- Purpose: backs a 1.2 mm aluminium sheet where a drone's arm clamp pushes up against it from below.
- Datum: midway between two 2.7 mm holes in the sheet, 24 mm apart.
- Two M2.5 cap screws, 20 mm long with 4.5 mm heads, pass through this part, the sheet and the clamp. Their threads begin 12.5 mm below the sheet's top face and need at least 4 mm of engagement.
- Upward push in flight: 113 N, between the screws.
- The sheet's rim lies 3 mm to one side of the line of holes, and the part must not overhang it.
- Outdoors, visible from above.
- Needed: 8,000 a year.

A screw head alone presses on a small ring of thin sheet. A bar under both heads ties them together and stiffens the sheet between them.

I make it 3 mm thick in 6061-T6. The 20 mm screw then keeps 20 - 3 - 12.5 = 4.5 mm of thread. If the bar took the whole 113 N at its middle, the moment would be 678 N mm. On a section 3.5 mm wide and 3 mm thick that is 129 MPa, which the alloy bears, and the sheet and clamp share it.

The ends are round, 5.5 mm across, so they carry the 4.5 mm heads and stay within the rim. Between them the bar narrows to 3.5 mm, with 3.2 mm fillets that a small cutter can follow.

It is drilled and profiled on a carrier, faced to thickness and anodised red. Both faces are alike, so it fits either way up.

The part in build123d (millimetres):

```python
"""Load bar. The origin is midway between its holes and at half its thickness, 1.5 above the sheet's top face."""

from build123d import *

CLEAR = 2.7
EDGE = 0.3  # edge break and lead-in of machined pieces
INSIDE_R = 1.6  # inside corners of milled aluminium
ROOT_SCREW = 12
BAR_T, BAR_END_D, BAR_WAIST = 3, 5.5, 3.5


def slab(outline, thickness):
    """An outline cut from plate, with both edges broken."""
    with BuildPart() as cut:
        extrude(outline, amount=thickness / 2, both=True, dir=(0, 0, 1))
        chamfer([e for f in cut.faces().filter_by(Plane.XY) for e in f.edges()], EDGE)
    return cut.part


def load_bar_outline():
    with BuildSketch() as outline:
        Rectangle(2 * ROOT_SCREW, BAR_WAIST)
        with GridLocations(2 * ROOT_SCREW, 0, 2, 1):
            Circle(BAR_END_D / 2)
        fillet([v for v in outline.vertices() if abs(abs(v.Y) - BAR_WAIST / 2) < 0.01], 2 * INSIDE_R)
    return outline.sketch


with BuildPart() as bar:
    add(slab(load_bar_outline(), BAR_T))
    with GridLocations(2 * ROOT_SCREW, 0, 2, 1):
        Hole(CLEAR / 2)

result = bar.part
```
